- Job: hold the outer ring of a robot joint's output bearing, and centre it on the gears in the housing with 0.02 mm of mean play.
- Datum: the housing's front face; plus is toward the output.
- Housing: 77 mm outside, 68 H6 bore, twelve M2.5 threads on a 72 mm circle, 5.8 mm deep.
- Crossed roller bearing: 61 mm outside, 5 mm wide, from -1.5 to +3.5. What turns inside it is up to 53 mm across.
- A ring gear ends at -2.9.
- A clamp plate presses the bearing's outer ring from the front. Its flange lies at +4.2, and it has twelve M2 screws on a 65.2 mm circle, midway between the M2.5 threads.
- The M2.5 screws must come out with the clamp plate in place.
- Loads, one at a time: 5,500 N toward the housing, 2,430 N sideways, 38.3 N m of tilt.
- IP54 at the housing joint. Quantity: 1,500 a year.

The axial load sets the inner shoulder. It is 1.2 mm thick and reaches in to 57 mm, which still clears the turning parts. Spread round the 61 mm seat, 5,500 N is 29 N per mm; at a 1 mm arm that bends the root to about 120 MPa, which 6061-T6 bears.

The part is turned from tube, then notched, drilled, tapped and anodised. The 67.98 mm spigot, held to 0/+0.019 mm as finished, gives 0.02 mm of mean play in the housing and has a groove for a 1 mm O-ring. The play is 0.039 mm at most, which lets the bearing sit 0.02 mm off centre.

The flange is 4 mm thick. Twelve notches, 3 mm deep, sink the M2.5 cap heads below its face and leave 1 mm under them. A 6 mm pocket round these heads would break through the 77 mm rim, so the notches are open outwards, with rounded mouths. Between them, M2 threads 3.6 mm deep take the clamp plate.

The model, in build123d:

```python
"""Bearing support. z counts from the joint's rear face toward the output; the housing's front face is at z = 46."""

import math
from build123d import *

GEAR_PLAY = 0.02  # off the diameter of a spigot that centres a gear or a bearing
EDGE = 0.2
LEAD_IN = 0.3
PITCH = {1.6: 0.35, 2: 0.4, 2.5: 0.45, 3: 0.5, 4: 0.7}  # ISO metric coarse
CLEARANCE = {1.6: 1.8, 2: 2.2, 2.5: 2.9, 3: 3.4}
OD = 77
SUPPORT_Z = (46, 50)
NOTCH_WIDTH, NOTCH_PCD, NOTCH_FILLET = 6, 73, 1
FRONT_SCREWS = (72, 12, 0)  # M2.5
OUTER_CLAMP_SCREWS = (65.2, 12, 15)  # M2
OUTER_CLAMP_TAP = (2, 3.6, 4.3)
GROOVE_WIDTH = 1.3
GROOVE_DEPTH = 0.8
FRONT_GROOVE_Z = 44
FRONT_BORE_D = 68
ROLLER_BEARING = (50, 61, 5)
ROLLER_BEARING_Z = 44.5
SUPPORT_START_Z, SUPPORT_ID = 43.3, 57


def corners(section):
    """The corners of a closed section, with its chamfers cut."""
    points = []
    for before, here, after in zip([section[-1], *section], section, [*section[1:], section[0]]):
        if len(here) == 2:
            points.append(here)
            continue
        for other in (before, after):
            share = here[2] / math.dist(here[:2], other[:2])
            points.append(tuple(a + share * (b - a) for a, b in zip(here[:2], other)))
    return points


def turned(section):
    with BuildPart() as body:
        with BuildSketch(Plane.XZ):
            Polygon(*corners(section), align=None)
        revolve(axis=Axis.Z)
    return body.part


def ring_section(bore, outside, start, end, chamfer=None):
    cut = (chamfer,) if chamfer else ()
    return [(bore / 2, start, *cut), (outside / 2, start, *cut), (outside / 2, end, *cut), (bore / 2, end, *cut)]


def angles(circle):
    """Even steps round a hole circle; a fourth number sets the last hole so far out of step."""
    _, count, first, skew = (*circle, 0)[:4]
    return [first + k * 360 / count + skew * (k == count - 1) for k in range(count)]


def places(circle, z, rear=False):
    """The places round a hole circle on the face at z; on a rear face they look toward -z."""
    return [Rot(0, 0, a) * Pos(circle[0] / 2, 0, z) * Rot(180 if rear else 0, 0, 0) for a in angles(circle)]


def bore_tool(*steps):
    """What a hole takes away under its face: (diameter, depth) from the mouth down."""
    return turned([(0, 0), *((d / 2, -depth) for d, depth in steps), (0, -steps[-1][1])])


def plain_hole(d, depth):
    return bore_tool((d, 0), (d, depth))


def tapped_hole(thread, depth, drilled):
    core = thread - PITCH[thread]
    return bore_tool((thread, 0), (thread, depth), (core, depth), (core, drilled))


def o_ring_groove(bore, z):
    return turned(ring_section(bore - 2 * GROOVE_DEPTH, bore, z, z + GROOVE_WIDTH))


def notch_side():
    """One side of a notch on +x, from its floor out: the wall, the rounded mouth and the lead past the rim."""
    half = NOTCH_WIDTH / 2
    mouth = OD / 2 - NOTCH_FILLET - LEAD_IN / 2
    return [(NOTCH_PCD / 2, half), (mouth, half), (mouth + NOTCH_FILLET, half + NOTCH_FILLET), (OD / 2 + 1, half + NOTCH_FILLET)]


def notch(z, high):
    """An open pocket round the head of a front screw."""
    root, mouth, rim, beyond = notch_side()
    with BuildPart() as pocket:
        with BuildSketch(Plane.XY.offset(z)):
            with BuildLine():
                RadiusArc(((NOTCH_PCD - NOTCH_WIDTH) / 2, 0), root, NOTCH_WIDTH / 2)
                Line(root, mouth)
                RadiusArc(mouth, rim, -NOTCH_FILLET)
                Polyline(rim, beyond, (beyond[0], 0))
                mirror(about=Plane.XZ)
            make_face()
        extrude(amount=high)
    return pocket.part


NOTCH_Z = SUPPORT_Z[0] + 1
SUPPORT_SECTION = [
    (SUPPORT_ID / 2, SUPPORT_START_Z, EDGE), ((FRONT_BORE_D - GEAR_PLAY) / 2, SUPPORT_START_Z, LEAD_IN),
    ((FRONT_BORE_D - GEAR_PLAY) / 2, SUPPORT_Z[0]), (OD / 2, SUPPORT_Z[0], EDGE), (OD / 2, SUPPORT_Z[1], LEAD_IN),
    (ROLLER_BEARING[1] / 2, SUPPORT_Z[1], LEAD_IN), (ROLLER_BEARING[1] / 2, ROLLER_BEARING_Z), (SUPPORT_ID / 2, ROLLER_BEARING_Z, EDGE),
]  # fmt: skip

with BuildPart() as support:
    add(turned(SUPPORT_SECTION))
    add(o_ring_groove(FRONT_BORE_D, FRONT_GROOVE_Z), mode=Mode.SUBTRACT)
    with PolarLocations(0, *FRONT_SCREWS[1:]):
        add(notch(NOTCH_Z, SUPPORT_Z[1] - NOTCH_Z), mode=Mode.SUBTRACT)
    with Locations(places(FRONT_SCREWS, NOTCH_Z)):
        add(plain_hole(CLEARANCE[2.5], NOTCH_Z - SUPPORT_Z[0]), mode=Mode.SUBTRACT)
    with Locations(places(OUTER_CLAMP_SCREWS, SUPPORT_Z[1])):
        add(tapped_hole(*OUTER_CLAMP_TAP), mode=Mode.SUBTRACT)

result = support.part
```
